Rejected springs, 12.7 mm across and 6.4 mm high, come back into a vibratory bowl through a window in its wall from 279° to 312° (counter-clockwise from above), and a part is needed that keeps the 3 kg heap, which creeps clockwise, off that window but still lets one flat layer through to the track along the wall. The lined wall has a radius of 151.9 mm; with the lined floor at 314° and 129.5 mm radius as zero, the track's next turn makes a lined roof at 34.3 mm over the 131.5 mm radius there, and roof and track both climb 40 mm a turn clockwise. The lined track starts at 309°, 1 mm below zero at its inner edge; floor, track and roof all fall 10° toward the wall. Two lugs with M4 threads hang from the roof, with seats 131.5 mm from the axis: one faces inward at 262°, with its thread 0.6 mm clockwise of that line at 28.4 mm, the other is square to the 314° direction, with its thread 33.9 mm counter-clockwise along that plane at 20.3 mm. The passage must be adjustable by 2 mm each way with hand tools, and 300 are needed a year.

The heap must be turned off the wall before it reaches the window, so the baffle is a curved screen with a straight nose. It is laser cut from 2 mm 304 and rolled.

- **Plan:** the arc, 131.5 mm in outside radius, runs from 240° to 314° and shields the whole window. The nose runs on 79 mm to the wall, upstream, and ploughs the heap inward.
- **Lower edge:** the gap is 7.5 mm at the tip, 9.5 mm at the heel and 11 to 12 mm over the track. One 6.4 mm layer passes; two layers (12.8 mm) or an upright spring (12.7 mm) don't, up to 0.6 mm above the middle setting. At the highest, the gap over the track is 13 to 14 mm and both get under the arc, so for these springs the baffle is set no higher than that 0.6 mm. It widens all the way, so nothing wedges.
- **Tip:** it is bevelled to a 0.2 mm edge that lies 0.3 mm off the lining.
- **Setting:** upright slots, 5 × 8 mm, give an M4 screw 2 mm each way. The upper edge follows the roof 2.3 mm below it, so 0.3 mm is left at the highest setting.

The model, in build123d:

```python
"""Baffle. Makes a tunnel before the return window. Its straight nose ploughs the heap off the wall, and lets one flat layer under its bare
edge on to the track, lower than the window's sill. The gap is least at the tip and opens all the way, so nothing wedges.
The z axis is the bowl's axis, +x points to 314° and the nose runs along +y; z = 0 is the heel's lower edge, 9.5 mm over the lined floor"""

import math
from build123d import *

WELD_GAP = 0.1
LEAD_IN_EDGE = 0.2  # what a bevel leaves of a sheet's end that faces the parts
TOUCH = 0.03  # under the middle of a flat end that bears on a curved or milled face
PAST, THROUGH = 2, 15  # how far a cut runs past an edge, and each way through a curved sheet
PLATE_R = 150
SHEET_T = 2
PAINT_T, LINING_T = 0.06, 1  # on the welded bowl, over the sizes as drawn
COAT_T = PAINT_T + LINING_T
SKIRT_T = 3
SKIRT_TOP_Z = 237
BOWL_IN = PLATE_R + SKIRT_T
FLOOR_SLOPE = 10
FLOOR_EDGE_R = BOWL_IN - WELD_GAP - SHEET_T * math.sin(math.radians(FLOOR_SLOPE))
SPIRAL_PITCH = 40
SPIRAL_BANK = 10
SPIRAL_R, SPIRAL_TOP_Z = 142, 303.6  # middle of the strip, at its upper end
FLARE_FROM = 90
BAFFLE_R, BAFFLE_FROM, BAFFLE_TO = 131.5, 240, 314
BAFFLE_IN, BAFFLE_SPAN = BAFFLE_R - SHEET_T, BAFFLE_TO - BAFFLE_FROM
GATE_TIP, GATE_HEEL, GATE_OPENS = 7.5, 9.5, 1  # clear over the lining at the nose's tip and heel, and what the slit gains along the track
BAFFLE_TRAVEL, BAFFLE_PLAY, BAFFLE_SLOT_W = 2, 0.3, 5  # its setting each way, and its least room to the lining of roof and wall
BAFFLE_SLOT_L = 4 + 2 * BAFFLE_TRAVEL
LUG_W = 12
LUG_T = 4
LUG_SCREW_DROP = 12
LUG_ANGLE, LUG_ON_NOSE = 262, 35  # one on each side of the window and of the spiral's seam to the floor


def sin(angle):
    return math.sin(math.radians(angle))


def cos(angle):
    return math.cos(math.radians(angle))


def tan(angle):
    return math.tan(math.radians(angle))


def polar(radius, angle):
    return (radius * cos(angle), radius * sin(angle))


def facing(angle, radius=0, z=0):
    """The upright plane that looks outward at that angle: x counter-clockwise, y up."""
    return Plane(origin=(*polar(radius, angle), z), x_dir=polar(1, angle + 90), z_dir=polar(1, angle))


def sector(inner, outer, start, end):
    """Part of a ring, counter-clockwise from start to end."""
    with BuildSketch() as sketch:
        with BuildLine():
            CenterArc((0, 0), outer, start, end - start)
            Line(polar(outer, end), polar(inner, end))
            CenterArc((0, 0), inner, end, start - end)
            Line(polar(inner, start), polar(outer, start))
        make_face()
    return sketch.sketch


def rolled(inner, thickness, start, end, height):
    """A strip rolled about the axis, standing on z = 0."""
    with BuildPart() as strip:
        extrude(sector(inner, inner + thickness, start, end), amount=height, dir=(0, 0, 1))
    return strip.part


FLIP = Rot(0, 180, 0)


def off_axis(point):
    return math.hypot(point.X, point.Y)


def spiral_z(angle):
    """Height of the middle of the spiral strip; the angle counts on past 360 down the turns."""
    return SPIRAL_TOP_Z - (angle - FLARE_FROM) * SPIRAL_PITCH / 360


def floor_z(radius):
    """Height of the floor's bare face."""
    return SKIRT_TOP_Z + (FLOOR_EDGE_R - radius) * tan(FLOOR_SLOPE) + SHEET_T / cos(FLOOR_SLOPE)


BAFFLE_Z = floor_z(BAFFLE_IN) + COAT_T + GATE_HEEL
BAFFLE_RISE = spiral_z(BAFFLE_FROM) - spiral_z(BAFFLE_TO)
BAFFLE_BEVEL, BAFFLE_TIP = [math.sqrt((BOWL_IN - COAT_T - BAFFLE_PLAY) ** 2 - x**2) for x in (BAFFLE_R, BAFFLE_IN + LEAD_IN_EDGE)]


def roof(point):
    """Height of the upper turn's bare underside over a point, both in the baffle's frame."""
    angle = BAFFLE_TO + math.degrees(math.atan2(point.Y, point.X))
    return spiral_z(angle) + (SPIRAL_R - off_axis(point)) * tan(SPIRAL_BANK) - SHEET_T / 2 / cos(SPIRAL_BANK) - BAFFLE_Z


def nose_top(y):
    return roof(Vector(BAFFLE_R, y)) - COAT_T - BAFFLE_PLAY - BAFFLE_TRAVEL


def nose_gate(y):
    return floor_z(math.hypot(BAFFLE_IN, y)) + COAT_T + GATE_HEEL + (GATE_TIP - GATE_HEEL) * y / BAFFLE_TIP - BAFFLE_Z


def lug_place(back):
    """A lug that hangs square to the roof, over a place on the baffle's back: its screw is the z axis, toward the bowl's middle."""
    left, right = [roof((back * Pos(x, 0, -LUG_T)).position) for x in (-LUG_W / 2, LUG_W / 2)]
    return back * Pos(0, (left + right) / 2 - TOUCH) * Rot(0, 0, math.degrees(math.atan2(right - left, LUG_W))) * Pos(0, -LUG_SCREW_DROP)


BAFFLE_H = nose_top(0)
BAFFLE_BACKS = [facing(LUG_ANGLE - BAFFLE_TO, BAFFLE_R).location * FLIP, facing(0, BAFFLE_R).location * Pos(LUG_ON_NOSE, 0) * FLIP]
LUGS = [lug_place(back) for back in BAFFLE_BACKS]
BAFFLE_SLOTS = [Location(lug.position, back.orientation) for lug, back in zip(LUGS, BAFFLE_BACKS)]


def baffle_nose():
    """From the heel along x to the tip; its edges are bowed to follow floor and roof."""
    stations = (0, BAFFLE_TIP / 2, BAFFLE_TIP)
    with BuildSketch() as nose:
        with BuildLine():
            gate = ThreePointArc(*[(y, nose_gate(y)) for y in stations])
            top = ThreePointArc(*[(y, nose_top(y)) for y in stations])
            Line(gate @ 0, top @ 0)
            Line(gate @ 1, top @ 1)
        make_face()
    return nose.sketch


nose, strip = baffle_nose(), Pos(0, 0, -PAST) * rolled(BAFFLE_IN, SHEET_T, -BAFFLE_SPAN, 0, 2 * BAFFLE_H)
with BuildPart() as baffle:
    add(strip)
    # the upper edge climbs with the spiral, the lower one a little faster
    for z, rise, side in ((BAFFLE_H, BAFFLE_RISE, Align.MIN), (0, BAFFLE_RISE + GATE_OPENS, Align.MAX)):
        with BuildLine() as path:
            Helix(rise * 360 / BAFFLE_SPAN, rise + PAST, BAFFLE_R, center=(0, 0, z), lefthand=True)
        with BuildSketch(Plane.XZ):
            with Locations((BAFFLE_R, z)):
                Rectangle(THROUGH, BAFFLE_H, align=(Align.CENTER, side))
        sweep(path=path.line, is_frenet=True, mode=Mode.SUBTRACT)
    extrude(Plane.YZ.offset(BAFFLE_IN) * nose, amount=SHEET_T, dir=(1, 0, 0))
    # the tip is bevelled to lie along the lined wall
    with BuildSketch():
        Polygon((BAFFLE_R, BAFFLE_BEVEL), (BAFFLE_R, BAFFLE_TIP), (BAFFLE_IN + LEAD_IN_EDGE, BAFFLE_TIP), align=None)
    extrude(amount=BAFFLE_H, both=True, mode=Mode.SUBTRACT)
    # upright slots set the gap
    with BuildSketch(*BAFFLE_SLOTS):
        SlotOverall(BAFFLE_SLOT_L, BAFFLE_SLOT_W, rotation=90)
    extrude(amount=2 * SHEET_T, both=True, mode=Mode.SUBTRACT)

result = baffle.part
```
